- A 45° elbow in a jointed arm. A rope through the arm pulls all its links together and locks them.
- Each end meets a toothed face: 19 mm across, 36 radial teeth, 0.7 mm high at the rim. In the plane of the bend, the face at the first end has a gap and the face at the second end a tooth.
- The neighbour at the first end has a centring bore, 10.4 mm wide and 3.1 mm deep from the teeth's middle plane. The neighbour at the second end brings a 10 mm spigot, 2.8 mm long.
- Loosened, one joint may open 1.5 mm and must stay centred.
- Through it run a 3 mm rope and a 6.4 mm coil spring round it. The rope must not bend tighter than 11 mm radius.
- The end faces' axes should cross within 8 mm of each face.
- Rope pull 1.2 kN; 3 N m at each joint. Oily air.
- 2400 a year.

Radial teeth on two faces at 45° would be slow to cut, and at 2400 a year a casting die pays. So the link is investment cast in 304 with its teeth. The second face lies slanted in the die and draws off sideways, so its 10.4 mm socket is bored afterwards.

The axes cross 6.6 mm from each face. A 12.1 mm radius on the coil's axis uses 12.1 × tan 22.5° = 5.0 mm of that, and leaves 1.6 mm straight at each end. The rope presses inward with 2 × 1.2 × sin 22.5° = 0.92 kN. A grooved saddle on the inside of the bend carries it, with the coil lying in the groove.

The first face has a 10 mm spigot, 2.8 mm long. With 1.5 mm of slack, 1.3 mm still stands past the teeth's middle plane. The neighbour's bore is flared at its mouth and narrows to 10.4 mm only 0.65 mm down, and the spigot's tip has a 0.3 mm chamfer, so 1.3 − 0.65 − 0.3 = 0.35 mm still centres the joint. Its 6.8 mm bore flares to 7.6 mm at the mouth for the coil's bend.

Two 1.8 mm cheeks join the rings, and the outside of the bend stays open.

The part in FreeCAD (millimetres):

```python
"""Narrow link."""

import math
import FreeCAD as App
import Part
from FreeCAD import Vector

RING_D = 19
RING_T = 2.8  # from the teeth's middle plane to the back of the ring
RING_R = 0.4
TEETH = 36
TOOTH_H = 0.7  # at the rim
TOOTH_TIP = 0.3  # flat of the crests, over the middle plane
RECESS_D, RECESS_SLOPE = 11.4, 40  # inside the teeth
SOCKET_D, SOCKET_L = 10.4, 3.1
SPIGOT_D = 10
SPIGOT_L = RING_T  # flush with the back of the next ring; it stays in its socket when one joint takes all the slack
LEAD_IN = 0.3
WIDE_LEG = 12.1
NARROW_ANGLE, NARROW_LEG = 45, 6.6
LINK_H = 11.6
LINK_CHEEK = 1.8
LINK_EDGE = 7.4  # the cheeks' open edge, from the middle of a ring's back
LINK_CORE_D = 17.8
LINK_FILLET = 1.5
POCKET_R = 0.5  # in the corners of cast pockets
GUIDE_DEPTH = 2.4  # groove in a link's saddle, in which each turn of the taut coil lies along an arc
COIL_BORE = 6.8  # through the spigot
BELL_D, BELL_L = 7.6, 1.4  # its mouth clears the coil's bend at any turn of the joint
COIL_D = 6.4
ROPE_BEND_R = WIDE_LEG  # on the coil's axis, the same as in the arm's 90° links
NARROW = (NARROW_ANGLE, NARROW_LEG)
X, Y, Z = Vector(1, 0, 0), Vector(0, 1, 0), Vector(0, 0, 1)


def cos(degrees):
    return math.cos(math.radians(degrees))


def tan(degrees):
    return math.tan(math.radians(degrees))


def placed(shape, placement):
    return shape.transformed(placement.toMatrix())


def polygon(points):
    return Part.Face(Part.makePolygon(points + points[:1]))


def tooth_gaps():
    """What a face on z = 0 loses to become a face coupling: all flanks point to the centre, so that any two faces mesh."""
    rise, half, past = TOOTH_H / RING_D, 180 / TEETH, 1.3
    sections = []
    for r in (RECESS_D / 2 - 0.2, RING_D / 2 + 0.5):
        side, top = past * r * tan(half), -rise * r + past * rise * r * (1 + 1 / cos(half))
        corners = [Vector(r, 0, -rise * r), Vector(r, side, top), Vector(r, -side, top)]
        sections.append(Part.makePolygon(corners + corners[:1]))
    gap = Part.makeLoft(sections, True, True)
    recess = Part.makeCone(RECESS_D / 2, RECESS_D / 2 + 2 * TOOTH_H / tan(RECESS_SLOPE), 2 * TOOTH_H,
                           Vector(0, 0, -TOOTH_H / 2))
    return recess.multiFuse([gap.rotated(Vector(), Z, i * 360 / TEETH) for i in range(TEETH)])


def spigot():
    """Centres a joint; it stands on the face z = 0."""
    part = Part.makeCylinder(SPIGOT_D / 2, SPIGOT_L + TOOTH_H, Vector(0, 0, -TOOTH_H))
    return part.makeChamfer(LEAD_IN, [max(part.Edges, key=lambda e: e.CenterOfMass.z)])


def throat(depth):
    """The coil's way through a spigot, and on under the face z = 0."""
    bore = Part.makeCylinder(COIL_BORE / 2, SPIGOT_L + depth, Vector(0, 0, -depth))
    bell = Part.makeCone(COIL_BORE / 2, BELL_D / 2, BELL_L, Vector(0, 0, SPIGOT_L - BELL_L))
    return bore.fuse(bell).removeSplitter()


def socket():
    """The bore for a spigot, under the face z = 0."""
    floor = -TOOTH_H / 2
    profile = polygon([
        Vector(0, 0, -SOCKET_L),
        Vector(SOCKET_D / 2, 0, -SOCKET_L),
        Vector(SOCKET_D / 2, 0, floor - LEAD_IN),
        Vector(SOCKET_D / 2 + 2 * LEAD_IN, 0, floor + LEAD_IN),
        Vector(0, 0, floor + LEAD_IN),
    ])
    return profile.revolve(Vector(), Z, 360)


def ring(thick):
    """The blank of a toothed ring, under the face z = 0."""
    part = Part.makeCylinder(RING_D / 2, thick + TOOTH_TIP, Vector(0, 0, -thick))
    return part.makeFillet(RING_R, [min(part.Edges, key=lambda e: e.CenterOfMass.z)])


FACE_IN = App.Placement(Vector(), App.Rotation(Z, Y, -X) * App.Rotation(Z, 180 / TEETH))
FACE_OUT = App.Placement(Vector(), App.Rotation(Z, -Y, X))


def across(angle, leg):
    """From a link's first face to its second."""
    step = App.Placement(Vector(leg, 0, 0), App.Rotation())
    return step * App.Placement(Vector(), App.Rotation(Z, angle)) * step


def between_rings(angle, leg, back, outer, inner):
    """Corners of the room between a link's faces: back from each face, outer and inner to each side of its axis."""
    far = across(angle, leg)
    second = [far.multVec(Vector(-back, y, 0)) for y in (-outer, inner)]
    return [Vector(back, inner, 0), Vector(back, -outer, 0), *second]


def rope_bend(angle, leg):
    """The rope in a link: its straight run behind each face."""
    return leg - ROPE_BEND_R * tan(angle / 2)


def coil_pocket(angle, leg):
    """Its floor is the saddle on which coil and rope lie all round the bend."""
    room = polygon(between_rings(angle, leg, RING_T, RING_D, COIL_D / 2))
    saddle = Part.makeCircle(ROPE_BEND_R - COIL_D / 2 + GUIDE_DEPTH, Vector(rope_bend(angle, leg), ROPE_BEND_R, 0))
    return room.cut(Part.Face(Part.Wire(saddle))).Faces[0]


def link(angle, leg):
    far = across(angle, leg)
    second, straight = far * FACE_OUT, rope_bend(angle, leg)

    # all that lies behind the first ring and over the cheek, with a cove between them
    behind = Part.makeBox(2 * RING_D, 3 * RING_D, RING_D, Vector(RING_T, -1.5 * RING_D, LINK_H / 2))
    cove = min(behind.Edges, key=lambda e: e.CenterOfMass.x + e.CenterOfMass.z)
    behind = behind.makeFillet(LINK_FILLET, [cove])
    relief = behind.common(placed(behind, far * App.Placement(Vector(), App.Rotation(Z, 180))))

    half = LINK_H / 2 - LINK_CHEEK
    pocket = coil_pocket(angle, leg).translated(Vector(0, 0, -half)).extrude(Vector(0, 0, 2 * half))
    corners = [e for e in pocket.Edges if abs(abs(e.CenterOfMass.z) - half) < 0.01]
    to_second = far.inverse()
    pocket = pocket.makeFillet(POCKET_R, [e for e in corners if to_second.multVec(e.CenterOfMass).x < -RING_T - 0.1])

    sections = []
    for face in (FACE_IN, second):
        circle = Part.Wire(Part.makeCircle(LINK_CORE_D / 2))
        sections.append(placed(circle, face * App.Placement(Vector(0, 0, -RING_T), App.Rotation())))
    part = Part.makeLoft(sections, True, True)
    part = part.cut(relief).cut(relief.mirror(Vector(), Z))

    # open side, on the outside of the bend
    opening = polygon(between_rings(angle, leg, RING_T, RING_D, -LINK_EDGE))
    part = part.cut(opening.translated(Vector(0, 0, -RING_D)).extrude(Vector(0, 0, 2 * RING_D)))

    blank = ring(RING_T)
    part = part.multiFuse([placed(blank, face) for face in (FACE_IN, second)])
    part = part.cut(pocket).removeSplitter()

    gaps = tooth_gaps()
    for face in (FACE_IN, second):
        part = part.cut(placed(gaps, face))

    part = part.fuse(placed(spigot(), FACE_IN))
    part = part.cut(placed(throat(RING_T), FACE_IN))
    part = part.cut(placed(socket(), second))

    # groove for the coil
    coil = Part.Face(Part.Wire(Part.makeCircle(COIL_D / 2, Vector(straight, 0, 0), X)))
    return part.cut(coil.revolve(Vector(straight, ROPE_BEND_R, 0), Z, angle))


result = link(*NARROW)
Part.show(result)
```
